- Needed: 120 a year, for the adjustable thigh of a walking exoskeleton. The piece is fixed to the knee housing's inner face and slides along the hip housing.
- Heights are from the knee's axis. The knee housing has M5 threads at 113 and 145, 10 mm either side of the piece's centreline.
- A clamp jaw, 28 long with an opening 32.1 wide, straddles it. The jaw's middle lies between 236 and 356 high, depending on thigh length, and presses with 8 kN.
- A cuff slide bears on its wearer-side face, which must lie 6 mm from the housing. Nothing may stand proud of that face.
- It takes half the knee's peak torque: 55 N m, bending it fore and aft.
- The same piece serves either leg.

The jaw and the cuff slide settle the section: 32 mm wide and 6 mm thick. What remains is the length, the strength and how it is held.

At the longest thigh the jaw reaches up to 356 + 14 = 370 mm. The bar runs on to 379, so its 4 mm corner radii stay outside the grip. At the bottom it starts at 105, 8 mm below the first screws. That makes it 274 mm long.

The screws are countersunk, so the slide passes over their heads. Those holes make the weakest section. At the upper row the modulus is about 490 mm³, and 55 N m gives 112 MPa. If the bar ever takes the whole 110 N m it sees 224 MPa. That is too near the yield of 6061, so I use 7075-T6.

It is milled from flat bar, and is symmetrical about its centreline for either leg.

CAD program (FreeCAD, mm):

```python
"""Inner bar. Y = 0 is the knee's axis and -Y points up the thigh; z = 0 lies on the housings, and the wearer's side is at -Z."""

import FreeCAD as App
import Part
from FreeCAD import Vector

THIGH = 420
BAR_X = -31
BAR_W = 32
INNER_BAR_T = 6
BAR_TOP = 41  # below the hip axis, as set
PAD_Y = (-157, -105)
PAD_ROWS = (-113, -145)
INNER_PAD = tuple((BAR_X + x, y) for x in (-10, 10) for y in PAD_ROWS)
UP = Vector(0, 0, 1)
CLEAR = {2.5: 2.9, 3: 3.4, 4: 4.5, 5: 5.5, 6: 6.4, 8: 8.4, 10: 10.2}
SUNK_HEAD = 2.24  # ISO 10642: head over thread diameter


def countersunk(at, way, size, depth):
    """The tools for countersunk holes from the points along way."""
    r = CLEAR[size] / 2
    lead = (SUNK_HEAD * size - CLEAR[size]) / 2
    tools = []
    for p in at:
        head = Part.makeCone(r + lead, r, lead, p, way)
        shank = Part.makeCylinder(r, depth - lead, p + way * lead, way)
        tools.append(head.fuse(shank))
    return tools


BAR_END = BAR_TOP - THIGH  # the upper end, from the knee's axis


def make_inner_bar():
    bar = Part.makeBox(BAR_W, PAD_Y[1] - BAR_END, INNER_BAR_T, Vector(-BAR_W / 2, BAR_END, -INNER_BAR_T))
    corners = [e for e in bar.Edges if e.BoundBox.ZLength > INNER_BAR_T / 2]
    bar = bar.makeFillet(4, corners)
    at = [Vector(x - BAR_X, y, -INNER_BAR_T) for x, y in INNER_PAD]
    return bar.cut(countersunk(at, UP, 5, INNER_BAR_T))


result = make_inner_bar()
Part.show(result)
```
